- Removable panel that closes one large side of a control cabinet.
- Datum: the middle of the side at floor level; u across, v up.
- The opening lies between folded rims: u = ±312, v = 24 to 851. The panel should lie flush in it.
- Behind it, 1.5 mm below the rims' outer face, steel strips have M4 threads at u = ±296, v = 120, 395, 480 and 755.
- The strips also have 6 mm holes at (±296, 800). Pins welded to the panel afterwards hang in them while the screws are out.
- An earth stud inside and, on the service side, a bow handle outside are welded on afterwards too.
- One person takes it off for service, so it should weigh under 8 kg.
- Dry hall; painted with the cabinet.
- 40 a year.

The strips already support both long edges, so the panel can be plain flat sheet without folded edges. I laser-cut it from 1.5 mm DC01, which welds and paints well.

At 618 × 821 mm it leaves 3 mm to the rims all round. That takes up paint and welding errors and still looks even. It weighs 0.618 × 0.821 × 0.0015 × 7,850 = 6 kg, so one person can lift it off.

Six holes of 4.5 mm take the M4 screws, three on each side. The top pair goes into the strips' top threads at v = 755, because the pins carry the weight, but they don't hold the sheet against the strips. With the lower four screws alone, 848 − 480 = 368 mm of it would be free above them, and a pull of 10 N at the top edge would bend it out by 10 × 368³ / (3 × 210,000 × 618 × 1.5³ / 12) = 4.6 mm, with live parts behind it. Above the top pair only 848 − 755 = 93 mm is free. The panel is hung first and then screwed, so nobody has to hold it while looking for threads. The corners are rounded to 2 mm for the hands.

The model, in OpenSCAD:

```openscad
// Cabinet panel.

$fn = 96;

eps = 0.01;

CLEAR_4 = 4.5;

CABINET_Y = 336;
CABINET_HIGH = 875;
CABINET_SHEET = 1.5;
CABINET_RIM = 24;
PANEL_HALF = CABINET_Y - CABINET_RIM - 3;
PANEL_HOLES = [for (u = [-296, 296], v = [120, 480, 755]) [u, v]];

module oblong(u0, u1, v0, v1, r) {
    translate([u0 + r, v0 + r])
        offset(r = r)
            square([u1 - u0 - 2 * r, v1 - v0 - 2 * r]);
}

module drilled(points, d, depth) {
    for (p = points)
        translate([p[0], p[1], -eps])
            cylinder(d = d, h = depth + 2 * eps);
}

difference() {
    linear_extrude(CABINET_SHEET)
        oblong(-PANEL_HALF, PANEL_HALF, CABINET_RIM + 3, CABINET_HIGH - CABINET_RIM - 3, 2);
    drilled(PANEL_HOLES, CLEAR_4, CABINET_SHEET);
}
```
